We need the joint where one fixed drone arm splits into two folding ones. The datum is the crotch, where the three axes meet in one level plane.

The fixed tube, 38 mm in diameter, comes in from behind. The folding arms leave at 41 degrees to each side. Each turns about an upright pivot 30 mm out along its own line and swings up to 99 degrees away from the middle. Its end is a 25 mm round ferrule with a ball end, and M6 screws with 4.5 mm dogs enter it from above and below.

From each pivot outward, a locking sleeve closes over your part. Its mouth stops at 9 mm; its bore is 32.1 mm, narrowing from 32 to 29 mm between 28 and 32 mm. Leads and air cross each hinge inside a rubber boot, which keeps the rain out. Its cuff, 17.9 mm outside, is bonded into an 18 mm bore in your part, from 20 to 14 mm behind the pivot. Behind the cuff, leads and air need an 18 mm way through to the fixed tube.

Each arm brings 50 N of lift, 413 mm from its pivot. It flies in rain; 800 a year.

Three hollow branches with side openings would waste most of a billet, so the fork is investment-cast in A356, with a ceramic core in each stub. Only the fits are machined: the stubs are turned, and the pivots tapped in line in a jig. Paint covers the rest.

The socket is 43 mm outside and 38.3 mm inside, which leaves 0.15 mm a side for adhesive. It is 38 mm deep, one tube diameter. An M4 bolt through a flat pad and a lower boss backs up the bond.

Each stub is 34 mm in diameter and steps to 32 mm at 8 mm from the pivot, then tapers to 29 mm for the sleeve's cone. Its bore is 25.1 mm. A slot 25.5 mm high lets the ferrule swing out. The slot leaves two cheeks that 21 N m of bending would spread; the closed sleeve holds them.

Bosses of 12 mm give the M6 threads their length, and a 14 mm web fills the crotch.

The part in FreeCAD (millimetres):

```python
"""Fork."""

import FreeCAD as App
import Part
from FreeCAD import Vector

SPLAY = 41  # each folding arm, off its diagonal
PIVOT = 30  # crotch to pivot
CLEAR = {2.2: 2.5, 3: 3.4, 4: 4.5, 5: 5.5}
FIXED_D = 38
ARM_D = 25
SOCKET_D, SOCKET_MOUTH, SOCKET_FLOOR = 43, -42, -4
SOCKET_BORE, SOCKET_THROAT, THROAT_END = FIXED_D + 0.3, 26, 8
FORK_TAPER, FORK_NOSE, FORK_NOSE_D = -6, 10, 33
FORK_PAD_W, FORK_PAD_Z, FORK_PAD_TIP = 18, 22.5, 16
FORK_WEB_T, FORK_WEB_X, FORK_WEB_R = 14, 27, 6
FORK_BOLT_X = -24
FORK_SINK_D = 10.4
FORK_BOSS_D = 10
FORK_BOSS_Z = -24
STUB_D, STUB_SHOULDER, STUB_MOUTH = 34, 8, 32
SEAT_D = 32
SEAT_CONE_X = 28
SEAT_TIP_D = 29
STUB_BORE, STUB_FLOOR, STUB_WAY = ARM_D + 0.1, -14, 18
SLOT_H, SLOT_BACK = ARM_D + 0.5, -2.8  # the side slot ends in a half round about SLOT_BACK
SLOT_LIP = (8, 4.5)  # its lips are cut back to here, at the seat and at the mouth
PIN_BOSS_D = 12
PIN_THREAD = 5
PIN_L = ARM_D + 0.4 + 2 * PIN_THREAD  # between the heads of the two pivot screws


def outline(points, z=0):
    """A closed polygon, level at z."""
    corners = [Vector(x, y, z) for x, y in points]
    return Part.Face(Part.makePolygon(corners + corners[:1]))


def along_x(points, side=1):
    """The half section (radius, x) of a piece that is round about x."""
    return outline([(x, side * r) for r, x in points])


def bore(d, start, end):
    """A cylinder between two points."""
    way = Vector(*end) - Vector(*start)
    return Part.makeCylinder(d / 2, way.Length, Vector(*start), way)


def stub_place(hand):
    turn = App.Rotation(Vector(0, 0, 1), hand * SPLAY)
    return App.Placement(turn.multVec(Vector(PIVOT, 0, 0)), turn).toMatrix()


def stub_profile():
    """The outside of a stub."""
    r = STUB_D / 2
    return [(0, -PIVOT), (r, -PIVOT), (r, STUB_SHOULDER), (SEAT_D / 2, STUB_SHOULDER), (SEAT_D / 2, SEAT_CONE_X), (SEAT_TIP_D / 2, STUB_MOUTH), (0, STUB_MOUTH)]


def stub_core(hand, d, end):
    """The room in a stub: the ferrule's seat, the way for air and wires behind it, and the slot that the arm swings out by."""
    seat = along_x([(0, -PIVOT + 6), (STUB_WAY / 2, -PIVOT + 6), (STUB_WAY / 2, STUB_FLOOR), (d / 2, STUB_FLOOR), (d / 2, end), (0, end)], hand)
    seat = seat.revolve(Vector(0, 0, 0), Vector(1, 0, 0), 360)
    h = SLOT_H / 2
    top, bottom = Vector(SLOT_BACK, 0, h), Vector(SLOT_BACK, 0, -h)
    sides = Part.makePolygon([top, Vector(end, 0, h), Vector(end, 0, -h), bottom])
    back = Part.Arc(bottom, Vector(SLOT_BACK - h, 0, 0), top).toShape()
    slot = Part.Face(Part.Wire(sides.Edges + [back])).extrude(Vector(0, hand * (STUB_D / 2 + 3), 0))
    lips = [(STUB_SHOULDER, STUB_D / 2 + 3), (STUB_SHOULDER, SLOT_LIP[0]), (SEAT_CONE_X - 1, SLOT_LIP[0]), (STUB_MOUTH, SLOT_LIP[1]), (end, SLOT_LIP[1]), (end, STUB_D / 2 + 3)]
    lip_cut = outline([(x, hand * y) for x, y in lips[::hand]], -STUB_D / 2 - 1).extrude(Vector(0, 0, STUB_D + 2))
    return [piece.transformed(stub_place(hand)) for piece in (seat, slot, lip_cut)]


def socket_core(start):
    return [bore(SOCKET_BORE, (start, 0, 0), (SOCKET_FLOOR, 0, 0)), bore(SOCKET_THROAT, (start, 0, 0), (THROAT_END, 0, 0))]


def fork_body():
    r = SOCKET_D / 2
    body = along_x([(0, SOCKET_MOUTH), (r - 1, SOCKET_MOUTH), (r, SOCKET_MOUTH + 2), (r, FORK_TAPER), (FORK_NOSE_D / 2, FORK_NOSE),
                    (r / 3, FORK_PAD_TIP + 2), (0, FORK_PAD_TIP + 2)]).revolve(Vector(0, 0, 0), Vector(1, 0, 0), 360)
    pieces = []
    for hand in (-1, 1):
        stub = along_x(stub_profile()).revolve(Vector(0, 0, 0), Vector(1, 0, 0), 360)
        pieces.append(stub.transformed(stub_place(hand)))
        pieces.append(bore(PIN_BOSS_D, (0, 0, -PIN_L / 2), (0, 0, PIN_L / 2)).transformed(stub_place(hand)))
    w = FORK_PAD_W / 2
    pad = outline([(SOCKET_MOUTH + 2, -w), (FORK_PAD_TIP - w, -w), (FORK_PAD_TIP, 0), (FORK_PAD_TIP - w, w), (SOCKET_MOUTH + 2, w)])
    pieces.append(pad.extrude(Vector(0, 0, FORK_PAD_Z)))
    pieces.append(bore(FORK_BOSS_D, (FORK_BOLT_X, 0, FORK_BOSS_Z), (FORK_BOLT_X, 0, 0)))
    # the web in the crotch
    web = outline([(0, 0), (FORK_WEB_X + 4, -FORK_WEB_R - 2), (FORK_WEB_X + 4, FORK_WEB_R + 2)], -FORK_WEB_T / 2).extrude(Vector(0, 0, FORK_WEB_T))
    x = FORK_WEB_X + FORK_WEB_R + 2
    pieces.append(web.cut(bore(2 * (FORK_WEB_R + 2), (x, 0, -FORK_WEB_T), (x, 0, FORK_WEB_T))))
    for piece in pieces:
        body = body.fuse(piece).removeSplitter()
    return body


fork = fork_body()
cuts = socket_core(SOCKET_MOUTH)
for hand in (-1, 1):
    cuts += stub_core(hand, STUB_BORE, STUB_MOUTH + 2)
    cuts.append(bore(6, (0, 0, -PIN_L), (0, 0, PIN_L)).transformed(stub_place(hand)))
cuts.append(bore(4, (FORK_BOLT_X, 0, FORK_BOSS_Z), (FORK_BOLT_X, 0, 0)))
cuts.append(bore(CLEAR[4], (FORK_BOLT_X, 0, 0), (FORK_BOLT_X, 0, FORK_PAD_Z)))
sink = FORK_SINK_D / 2  # radius and depth of the 90 degree countersink
cuts.append(Part.makeCone(0, sink, sink, Vector(FORK_BOLT_X, 0, FORK_PAD_Z - sink)))
for piece in cuts:
    fork = fork.cut(piece)

result = fork.removeSplitter()
Part.show(result)
```
